The motor that spins a toy's LED hoop needs a pinion on its shaft. Measure from the motor's front face.

- Shaft: plain steel, 0.8 mm, 5 mm long. The motor's bearing boss stands 0.4 proud.
- Mate: acetal wheel, 27 teeth, module 0.3, shifted in by 0.35 module, teeth from 1.2 to 2.5, centre distance 5.55.
- The motor is pushed into the gearbox with the pinion already on, through a 4.25 mm hole.
- 23,000 rpm running, 40,000 unloaded; both directions; jolts of 1.5 mN m.
- Fitted by hand with a simple jig, no glue.
- 100,000 a year.

No glue and a plain shaft mean a press fit. The bore is 0.75 on the 0.8 shaft, which stretches it by nearly 7%. Nylon takes that where a brittle plastic would split, and it runs well against the acetal wheel. How well the grip holds after months of creep has to be tested.

The centre distance leaves ten teeth: 2 × 5.55 / 0.3 - 27. At standard depth so few teeth have thin roots, so they are shifted out by 0.35 module, which matches the wheel. Their tips are cut back by 0.1 module to keep a land. The tip circle is then 3.75 mm and passes the 4.25 hole.

Between tooth root and bore remain 0.85 mm. The load is small: 1.5 / 1.5 = 1 N at the pitch circle. A length of 2 mm covers the wheel's 1.3 mm face with room for the scatter of pressing. Both ends of the bore have a lead-in, so it can go on either way round.

The part in build123d (millimetres):

```python
"""Pinion. z runs along the shaft, away from the motor; z = 0 is 0.4 in front of the motor's front face, so the pinion sits 1.1 to 3.1 from that face."""

import functools
import math
from build123d import *

DRAFT = 0.6
SHAFT_D = 0.8
SHAFT_FIT = 0.05
MODULE = 0.3
SHIFT = 0.35
TIP_CUT = 0.1
BACKLASH = 0.04
PINION_TEETH = 10
PINION_X = (0.7, 2.7)


def polar(radius, degrees, centre=(0, 0)):
    return centre[0] + radius * math.cos(math.radians(degrees)), centre[1] + radius * math.sin(math.radians(degrees))


def slope(height, degrees=DRAFT):
    return height * math.tan(math.radians(degrees))


def tip_r(teeth, module=MODULE):
    return module * (teeth / 2 + 1 + (SHIFT - TIP_CUT if teeth == PINION_TEETH else -SHIFT))


STAND = (Align.CENTER, Align.CENTER, Align.MIN)
CUT = Mode.SUBTRACT


def post(d, z0, z1, at=(0, 0), draft=DRAFT):
    """A round boss or core pin, d across at its free end z1 and growing by the draft toward z0."""
    radii = (d / 2 + slope(abs(z1 - z0), draft), d / 2)
    with BuildPart() as made, Locations((*at, min(z0, z1))):
        if draft:
            Cone(*(radii if z1 > z0 else radii[::-1]), abs(z1 - z0), align=STAND)
        else:
            Cylinder(d / 2, abs(z1 - z0), align=STAND)
    return made.part


def rod(d, z0, z1, at=(0, 0)):
    return post(d, z0, z1, at, 0)


def gear_outline(teeth, module):
    """Involute teeth of 20 degrees, the first on +x; pinions are shifted out and wheels in."""
    shift, angle = SHIFT if teeth == PINION_TEETH else -SHIFT, math.radians(20)
    pitch = module * teeth / 2
    base, tip, root = pitch * math.cos(angle), tip_r(teeth, module), pitch + module * (shift - 1.25)
    involute = lambda a: math.tan(a) - a
    thickness = module * (math.pi / 2 + 2 * shift * math.tan(angle)) - BACKLASH
    half = lambda r: math.degrees(thickness / (2 * pitch) + involute(angle) - involute(math.acos(min(base / r, 1))))
    start = max(base, root)
    with BuildSketch() as outline:
        with BuildLine():
            for k in range(teeth):
                turn, step = k * 360 / teeth, 360 / teeth
                for side in (-1, 1):
                    ThreePointArc(*[polar(r, turn + side * half(r)) for r in (start, (start + tip) / 2, tip)])
                    if start > root:
                        Line(polar(root, turn + side * half(start)), polar(start, turn + side * half(start)))
                Line(polar(tip, turn - half(tip)), polar(tip, turn + half(tip)))
                Line(polar(root, turn + half(start)), polar(root, turn + step - half(start)))
        make_face()
    return outline.sketch


def toothed(teeth, z0, z1, module=MODULE):
    with BuildPart() as made:
        extrude(Pos(0, 0, z0) * gear_outline(teeth, module), amount=z1 - z0, dir=(0, 0, 1))
    return made.part


def bore(d, z0, z1):
    """A through hole with a lead-in at each end."""
    return [rod(d, z0, z1), post(d, z0, z0 + 0.3, draft=30), post(d, z1, z1 - 0.3, draft=30)]


@functools.cache
def make_pinion():
    with BuildPart() as pinion:
        add(toothed(PINION_TEETH, *PINION_X))
        add(bore(SHAFT_D - SHAFT_FIT, *PINION_X), mode=CUT)
    return pinion.part


result = make_pinion()
```
